When the tilting head of a dough mixer is down, two side levers pull it onto a rubber buffer in the top of the column. This part carries the buffer and keeps the two steel lugs that take the levers' pins at their distance.

Heights are from the underside of the closed head; x is from the centreline and y from the buffer's axis, forward.

- Lugs: 8 mm plates, inner faces at x = ±71, from y = −18 to 20.
- Column front: inner face at y = 20.
- Buffer: base at −13.5, with an M8 stud reaching 20 mm further down. A lock nut 6.8 mm high sits under the buffer, and its height must be adjustable.
- A switch on one lug reaches down to −18.
- Load: 600 N down on the buffer.
- 1,000 a year, in flour dust.

A plain crossbar does both jobs. I cut it from 8 mm S235, 142 mm long to fit between the lugs and 40 mm wide, with one M8 thread in the middle. It is welded to both lugs and coated with the frame.

With its top face at −22 it clears the switch by 4 mm and leaves 1.7 mm over the lock nut for setting the buffer. The stud still passes right through the thread.

As a beam on two supports, 600 N over 142 mm gives 21 N m. At the hole the section is 32 x 8 mm, or 341 mm³, so the stress is 62 MPa; the welded ends lower it further. The 8 mm thickness also gives the stud more than six turns, so the buffer can be screwed up and down and locked without a second nut below. The front edge comes up against the column's front, which sets the bar's place in the welding jig.

The model, in CadQuery:

```python
"""Lock bar. The origin is on the buffer's axis, in the bar's top face, 22 mm below the underside of the closed head."""

import cadquery as cq

WALL = 4
PLATE = 8
COLUMN_L = 240  # from the machine's rear to the outside of the column's front
LUG_X = 71
BUFFER_Y = 216


def span(x0, x1, y0, y1):
    """A rectangle between limits."""
    return cq.Workplane("XY").center((x0 + x1) / 2, (y0 + y1) / 2).rect(abs(x1 - x0), y1 - y0)


result = (
    span(-LUG_X, LUG_X, -20, COLUMN_L - WALL - BUFFER_Y)
    .extrude(-PLATE)
    .cut(cq.Workplane("XY").circle(8 / 2).extrude(-PLATE))
)
```
